- Closes the front of a camera box above a robot's screen and hides the board.
- Datum: centre of the flat back wall's front face; x to the robot's left, z up, depth measured forward.
- Back wall: 62 x 36 mm, 2 mm thick. Holes of 2.4 mm at x = ±26, z = 7 take 2 x 8 mm tapping screws from behind.
- A locating rim on the wall, 58.5 x 32.5 mm outside and 1.2 mm high, along its top and bottom.
- Camera: board 42 x 24 mm, its front 3.6 mm out. The lens barrel is 14 mm across at x = 7, z = 3 and ends 10.5 mm out.
- Microphone at about x = −18, z = 4, ending 6.6 mm out. It must hear the room.
- Touched now and then, indoors; five made a year.

At five a year a printed lid is the cheap answer, and sintered PA12 takes tapping screws directly. It is printed face down and dyed grey.

The cover matches the wall at 62 x 36 mm and is 10 mm deep. The lens therefore stands 0.5 mm proud, so the cover's edge stays out of the picture. Its hole is 14.8 mm, 0.4 clear all round. Walls and front are 1.6 mm, which leaves 8.4 mm inside for a microphone that needs 6.6. The inside measures 58.8 x 32.8 mm, so the rim locates it with 0.15 mm a side.

Two 5 mm posts stand in line with the holes, with pilots 1.6 mm wide and 7.5 mm deep. A screw passes 2 mm of wall and has 6 mm left to bite. No screw shows from the front.

An 8 x 1.8 mm slot in front of the microphone lets sound in. The front edges are rounded to 1.2 mm for fingers.

CAD program (build123d, mm):

```python
"""Camera cover. The robot's screen is a tablet: the origin is on its face, at the middle of its top edge.
The brief's datum lies at y = -4, z = 21, and depth runs toward -Y."""

from build123d import *

PILOT, PILOT_DEPTH, TAPPING_BOSS = 1.6, 7.5, 5  # for 2 mm tapping screws
CAMERA_BOX = (62, 12, 36)
CAMERA_BOX_Y, CAMERA_BOX_Z, CAMERA_BACK_T, COVER_WALL = -14, 3, 2, 1.6  # from the screen and the tablet's top edge
LENS_AT, LENS_D, MICROPHONE_AT, MICROPHONE_SLOT = (7, 24), 14, (-19, 25), (8, 1.8)
COVER_SCREWS = [(-26, 28), (26, 28)]
CAMERA_BACK = CAMERA_BOX_Y + CAMERA_BOX[1]
CAMERA_WALL_Y = CAMERA_BACK - CAMERA_BACK_T
DOWN = (Align.CENTER, Align.CENTER, Align.MAX)


def seat(at, out):
    return Location(Plane(at, z_dir=out))


def holes(places, d, depth, lead_in=0.0):
    with Locations(*places):
        Cylinder(d / 2, depth, align=DOWN, mode=Mode.SUBTRACT)
        if lead_in:
            Cone(d / 2, d / 2 + lead_in, lead_in, align=DOWN, mode=Mode.SUBTRACT)


def posts(places, d, length):
    """Bosses that end at the seats."""
    with Locations(*places):
        Cylinder(d / 2, length, align=DOWN)


def facing(at, out, across=(1, 0, 0)):
    return Plane(at, x_dir=across, z_dir=out)


def front_seats(points, y, out=-1):
    return [seat((x, y, z), (0, out, 0)) for x, z in points]


def camera_box_plane(y):
    return facing((0, y, CAMERA_BOX_Z + CAMERA_BOX[2] / 2), (0, -1, 0))


depth = CAMERA_BOX[1] - CAMERA_BACK_T
with BuildPart() as p:
    with BuildSketch(camera_box_plane(CAMERA_WALL_Y)):
        RectangleRounded(CAMERA_BOX[0], CAMERA_BOX[2], 2)
    extrude(amount=depth)
    fillet(p.faces().sort_by(Axis.Y)[0].edges(), 1.2)
    with BuildSketch(camera_box_plane(CAMERA_WALL_Y)):
        Rectangle(CAMERA_BOX[0] - 2 * COVER_WALL, CAMERA_BOX[2] - 2 * COVER_WALL)
    extrude(amount=depth - COVER_WALL, mode=Mode.SUBTRACT)
    posts(front_seats(COVER_SCREWS, CAMERA_WALL_Y, 1), TAPPING_BOSS, depth - 1)
    holes(front_seats(COVER_SCREWS, CAMERA_WALL_Y, 1), PILOT, PILOT_DEPTH)
    holes(front_seats([LENS_AT], CAMERA_BOX_Y), LENS_D + 0.8, COVER_WALL)
    with BuildSketch(Plane.XZ.offset(-CAMERA_BOX_Y)):
        with Locations(MICROPHONE_AT):
            SlotOverall(*MICROPHONE_SLOT)
    extrude(amount=-COVER_WALL, mode=Mode.SUBTRACT)

result = p.part
```
